We need the upper skin of an inflatable boat's main air panel, 100 a year. The panel is 3,200 mm long and works at 1 bar.

Measure from the stern. The skin lies on a core whose upper face is 74.1 above the seam plane at 200. The seam plane climbs 0.6° toward the bow relative to the deck. The deck is straight to 2,280, then curves up by 72 at the bow. A matching bottom skin meets yours at the seam and will follow your outline. A cloth band, 64 wide and bonded on from outside, laps the seam all round and carries its load.

On the centreline at 285 sits an inflation valve with a neck of 31.2 and a base of 90. Motor-mount pads need flat deck out to 116 either side at 172. Accessory bases need it out to 326 at 1,790. Side tubes will be added, so stay within 1,100 overall width. Expect sun, salt and dragging over docks.

The skin must hold air, bond to the core and still roll up, so it is PVC-coated fabric, 0.8 thick. At the rounded edge 1 bar pulls with 0.1 MPa × 75 mm = 7.5 N/mm, or 9.4 MPa in the cloth.

The plan is widest at 1,600 from the stern, 968 across, and narrows toward both ends. Of that, 874 is flat there, which leaves ample room for the accessory bases. Outside the flat, the cloth falls to the seam in a quarter ellipse, so the air does not have to pull a sharp corner round.

That edge and the rising bow curve in two directions, but woven cloth hardly stretches and would not keep a moulded shape. It is cut flat from the roll, in one piece with no joint across the deck, and laminated flat on the core. The air then rounds it; spare cloth round bow and stern is taken up in small folds, rolled down tight under the seam band. The program draws the skin inflated: at 1,600 each edge takes 85 of cloth, so the flat blank is 874 + 2 × 85 = 1,044 wide there, not 968. The only opening is a 32 hole for the valve's neck; the valve's 90 base covers its rim.

CAD program (build123d, mm):

```python
"""Deck skin."""

import math
from bisect import bisect
from build123d import *

CUT = Mode.SUBTRACT
LENGTH = 3200
HALF_T = 75
SKIN = 0.8
ROCKER_FROM, ROCKER = 2280, 72
SEAM_RISE, SEAM_MID = 0.6, 200  # the seam is one plane that climbs to the bow and halves the panel at this y
STRIPS = 14
STRIP_STATIONS = 9
PANEL = [(0, 74, 42), (35, 130, 54), (85, 184, 82), (170, 250, 154), (270, 312, 226), (380, 366, 290), (500, 406, 340), (650, 432, 376), (850, 452, 402), (1150, 470, 423),
         (1600, 484, 437), (2050, 470, 422), (2450, 412, 358), (2700, 344, 278), (2900, 260, 174), (3040, 178, 80), (3120, 116, 36), (3170, 68, 20), (3200, 30, 12)]
VALVE_Y = 285
VALVE_HOLE = 32


def sin(a): return math.sin(math.radians(a))


def cos(a): return math.cos(math.radians(a))


def tan(a): return math.tan(math.radians(a))


def fair(rows):
    """A batten through rows (y, a, b, ...): gives a, b, ... at any y."""
    ys, n = [r[0] for r in rows], len(rows)
    gap = [b - a for a, b in zip(ys, ys[1:])]
    columns = []
    for v in list(zip(*rows))[1:]:
        pivot, load, bend = [1.0] * n, [0.0] * n, [0.0] * n
        for i in range(1, n - 1):
            f = gap[i - 1] / pivot[i - 1] if i > 1 else 0
            pivot[i] = 2 * (gap[i - 1] + gap[i]) - f * gap[i - 1]
            load[i] = 6 * ((v[i + 1] - v[i]) / gap[i] - (v[i] - v[i - 1]) / gap[i - 1]) - f * load[i - 1]
        for i in range(n - 2, 0, -1):
            bend[i] = (load[i] - gap[i] * bend[i + 1]) / pivot[i]
        columns.append((v, bend))

    def at(y):
        i = min(max(bisect(ys, y) - 1, 0), n - 2)
        t = (y - ys[i]) / gap[i]
        return [(1 - t) * v[i] + t * v[i + 1] + gap[i] ** 2 / 6 * (((1 - t) ** 3 - 1 + t) * m[i] + (t ** 3 - t) * m[i + 1]) for v, m in columns]
    return at


panel_row = fair(PANEL)


def slope(f, y): return f(y + 0.5) - f(y - 0.5)


def station(y): return Plane.XZ.offset(-y)


def height(y, side):
    """From the seam to the deck (1) or to the bottom (-1)."""
    rocker = ROCKER * (max(y - ROCKER_FROM, 0) / (LENGTH - ROCKER_FROM)) ** 2
    return HALF_T + side * (rocker - (y - SEAM_MID) * tan(SEAM_RISE))


def outline(plane, points): return [plane.from_local_coords(tuple(p)) for p in points]


def curve(points):
    """A spline with the same knots at every station, so that a loft through such curves is fair."""
    return Edge.make_spline([Vector(p) for p in points], parameters=[k / (len(points) - 1) for k in range(len(points))])


def lofted(sections):
    """A loft through closed outlines: a batten runs through like points, and a strip lies between each two, in lengths of a few stations. A ring ends on its first outline."""
    breaks = [0, *range(STRIP_STATIONS, len(sections) - STRIP_STATIONS // 2, STRIP_STATIONS), len(sections) - 1]
    faces = [Face(Wire.make_polygon(sections[k])) for k in (0, -1) if sections[0] is not sections[-1]]
    for first, last in zip(breaks, breaks[1:]):
        battens = [curve(points) for points in zip(*sections[first:last + 1])]
        strips = [Face.make_surface_from_curves(a, b) for a, b in zip(battens, battens[1:] + battens[:1])]
        faces += [Face(strip.outer_wire()) if strip.is_planar else strip for strip in strips]
    return Solid(Shell(faces)).fix()


def panel_at(y, side, out=0.0):
    """Half width, half width of the flat and height of one half of the panel, out from its outer face."""
    wide, flat = panel_row(y)
    nose = max(HALF_T - min(y, LENGTH - y), 0) / (HALF_T + out)
    return wide + out * math.hypot(1, slope(lambda v: panel_row(v)[0], y)), flat, (height(y, side) + out) * math.sqrt(max(1 - nose ** 2, 4e-6))


def arch(y, side, out):
    """Points across the panel at y, from seam to seam over the deck or the bottom."""
    wide, flat, high = panel_at(y, side, out)
    half = [(flat + (wide - flat) * cos(90 * k / STRIPS), side * high * sin(90 * k / STRIPS)) for k in range(STRIPS + 1)]
    return half + [(-x, z) for x, z in reversed(half)]


def panel_stations():
    aft = [SKIN / 2] + [HALF_T - (HALF_T - SKIN) * cos(a) for a in (9, 18, 27, 37, 48, 60, 72, 85)] + [92, 122, 160, 208, 268, 340, 426, 528, 646, 780, 930, 1090, 1256, 1428]
    return [*aft, LENGTH / 2, *(LENGTH - y for y in reversed(aft))]


side = 1

sections = [outline(station(y), arch(y, side, 0) + arch(y, side, -SKIN)[::-1]) for y in panel_stations()]
with BuildPart() as skin:
    add(lofted(sections), clean=False)
    if side > 0:
        with Locations((0, VALVE_Y, height(VALVE_Y, 1))):
            Cylinder(VALVE_HOLE / 2, 10, mode=CUT)

result = skin.part
```
